Between the two tail legs of a drone we need a carrier for the battery sockets. Use the drone's centre as origin, x to the right and y forward.

It rests on two level shelves, 20 mm wide in y, and is fixed by an M5 screw from below at x = ±106.3, y = -66. The legs' collars limit it to x = ±119. Two sockets, with bodies of 35 x 17 mm, pass through it at x = ±88, y = -42. Each has M3 screws 23 mm to either side. A current sensor sits on top at x = 0, y = -66, with M3 screws at x = ±27. All the M3 screws go in from above, and there is no room for loose nuts.

Instructors plug and unplug the packs from below at every change; allow 100 N a socket. Outdoors. 2,000 a year.

Everything that mounts here lies on one level, so a flat plate will do. I laser cut it from 5052-H32, 3.04 mm thick. That thickness gives six turns of M3 thread, so sockets and sensor screw straight into the plate. For the M5 screws from below I press in clinch nuts, in 6.4 mm holes.

A push or pull of 100 N on a socket acts 24 mm in front of the M5 screw and 18 mm inboard of it, so 30 mm away, which makes 3.0 N m. The screw holds the ear only near its corner, where the section across the corner, less the nut's hole, is 24 mm wide. That makes about 82 MPa, still less than half the sheet's yield of some 190.

The middle only carries the sensor, so it narrows to a strip 20 mm wide. At the ends the plate widens into ears round the sockets, whose windows leave 0.4 mm all round. It stops at x = ±117, clear of the collars. Tumbling rounds the edges for hands and leads, and anodising follows.

The model, in FreeCAD:

```python
"""Plug bracket. Spans the two tail legs and carries a socket for each pack, and the current sensor between them."""

import math
import FreeCAD as App
import Part
from FreeCAD import Vector

SKID_X = 277
SKID_Z = 13.5
LEG_Y = 66
SPLAY = 21
SHELF_DROP = 7
SHELF_HOLE = 27
TRAY_T = 3.04
CLINCH_HOLE = 6.4
BRACKET_Z = 384
PACK_SOCKET = (88, -42)
PANEL_SCREWS = 46
SENSOR_SCREWS = 54
QS10 = (35, 17, 16, 18)


def tan(angle):
    return math.tan(math.radians(angle))


def leg_x(z):
    return SKID_X - (z - SKID_Z) * tan(SPLAY)


BRACKET_CLAMP_Z = BRACKET_Z - TRAY_T + SHELF_DROP
BRACKET_SCREW_X = leg_x(BRACKET_CLAMP_Z) - SHELF_HOLE


def four(x, y):
    return [(x, y), (-x, y), (-x, -y), (x, -y)]


def both_sides(right):
    """A closed outline from its right half, which runs toward +y."""
    return [*right, *[(-x, y) for x, y in reversed(right)]]


def prism(points, height, radius):
    """An upright prism on the XY plane, its vertical edges rounded."""
    corners = [Vector(x, y, 0) for x, y in points]
    body = Part.Face(Part.makePolygon(corners + corners[:1])).extrude(Vector(0, 0, height))
    return body.makeFillet(radius, [e for e in body.Edges if e.BoundBox.ZLength > height / 2])


def bore(d, height, at):
    return [Part.makeCylinder(d / 2, height, Vector(x, y, 0)) for x, y in at]


PANEL_HOLES = [*[(side * PACK_SOCKET[0] + dx, PACK_SOCKET[1]) for side in (1, -1) for dx in (-PANEL_SCREWS / 2, PANEL_SCREWS / 2)],
               *[(side * SENSOR_SCREWS / 2, -LEG_Y) for side in (1, -1)]]

x, y = PACK_SOCKET
end, ear = BRACKET_SCREW_X + 11, x - PANEL_SCREWS / 2 - 8
bracket = prism(both_sides([(end, -LEG_Y - 10), (end, y + 14), (ear, y + 14), (ear - 16, -LEG_Y + 10)]), TRAY_T, 3)
cuts = []
for side in (1, -1):
    cuts.append(prism([(side * x + dx, y + dy) for dx, dy in four(QS10[0] / 2 + 0.4, QS10[1] / 2 + 0.4)], TRAY_T, 0.5))
cuts += bore(CLINCH_HOLE, TRAY_T, [(side * BRACKET_SCREW_X, -LEG_Y) for side in (1, -1)])
cuts += bore(3, TRAY_T, PANEL_HOLES)

result = bracket.cut(cuts)
Part.show(result)
```
